This is the face plate for the controls of a workshop motion platform. It is glued to a flat, sloping steel wall with 313 × 126 mm of room; positions count from the middle of that area.

It takes four bought units with 22 mm necks: a start button, an emergency stop, a key switch and a network socket. Their collars are up to 30 mm across, and ring nuts of 29 mm tighten them from behind, through panel and wall together. The wall is cut to whatever pattern of round holes you choose; behind an opening of any other shape it stays closed.

Part of the cabinet's cooling air should leave here too, away from the operator's hand. The plate carries no load, since the wall backs it. It should be light in colour, so that the controls stand out. Fifty a year.

With a steel wall behind it, the plate only has to be flat and visible, so 1 mm aluminium is enough. It is laser cut and painted white. At 310 × 124 mm, with 2 mm corner radii, it leaves 1.5 mm at each end and 1 mm above and below.

The four units form a block right of the middle, 52 mm apart across and 54 mm up and down. With 30 mm collars, at least 22 mm stays free between them for a finger. Start and stop share the upper row, with the stop outside. The holes are 22.3 mm, the standard size for these necks. All-white paint would miss one need: ISO 13850 asks for yellow behind the red head of an emergency stop. So a yellow disc of 60 mm is painted over the white round the stop's hole; it ends 7 mm short of the start button's collar.

Vents sit at both far ends, clear of the controls. Each field has 28 holes of 4 mm in four columns, 12, 8, 6 and 2 from the outside in. The left half also has a narrow T-shaped slot and five single 4 mm holes.

CAD program (CadQuery, mm):

```python
"""Panel."""

import cadquery as cq

PANEL_W, PANEL_H, PLATE_T, PLATE_CORNER = 310, 124, 1, 2
BUTTON_HOLE = 22.3
START_AT, STOP_AT, DATA_AT, KEY_AT = (30, 20), (82, 20), (30, -34), (82, -34)  # from the panel's middle
PANEL_VENT_D, PANEL_VENT_X, PANEL_VENT_PITCH, PANEL_VENT_ROWS = 4, 139, 8.5, (12, 8, 6, 2)  # a field at each end of the panel, its columns from the outside in
PANEL_PORTS = [*[(x, y) for x in (-90, -6) for y in (-9, 9)], (-24, -21)]  # five single holes, as wide as the vents
PANEL_SLOT_AT, PANEL_SLOT_W, PANEL_SLOT_BAR, PANEL_SLOT_STEM = (-78, 0), 2.5, 38, 35  # a T on its side
BUTTONS = [START_AT, STOP_AT, KEY_AT, DATA_AT]
PANEL_VENTS = [(side * (PANEL_VENT_X - column * PANEL_VENT_PITCH), (row - (rows - 1) / 2) * PANEL_VENT_PITCH) for side in (-1, 1) for column, rows in enumerate(PANEL_VENT_ROWS) for row in range(rows)]

# painted white, with a yellow disc of 60 mm round the stop's hole
panel = (
    cq.Workplane("XY")
    .box(PANEL_W, PANEL_H, PLATE_T, centered=(True, True, False))
    .edges("|Z")
    .fillet(PLATE_CORNER)
    .faces(">Z")
    .workplane(origin=(0, 0, 0))
    .pushPoints(BUTTONS)
    .hole(BUTTON_HOLE)
    .pushPoints(PANEL_VENTS + PANEL_PORTS)
    .hole(PANEL_VENT_D)
    .moveTo(*PANEL_SLOT_AT)
    .rect(PANEL_SLOT_W, PANEL_SLOT_BAR)
    .cutThruAll()
    .moveTo(PANEL_SLOT_AT[0] + PANEL_SLOT_STEM / 2, PANEL_SLOT_AT[1])
    .rect(PANEL_SLOT_STEM, PANEL_SLOT_W)
    .cutThruAll()
)

result = panel
```
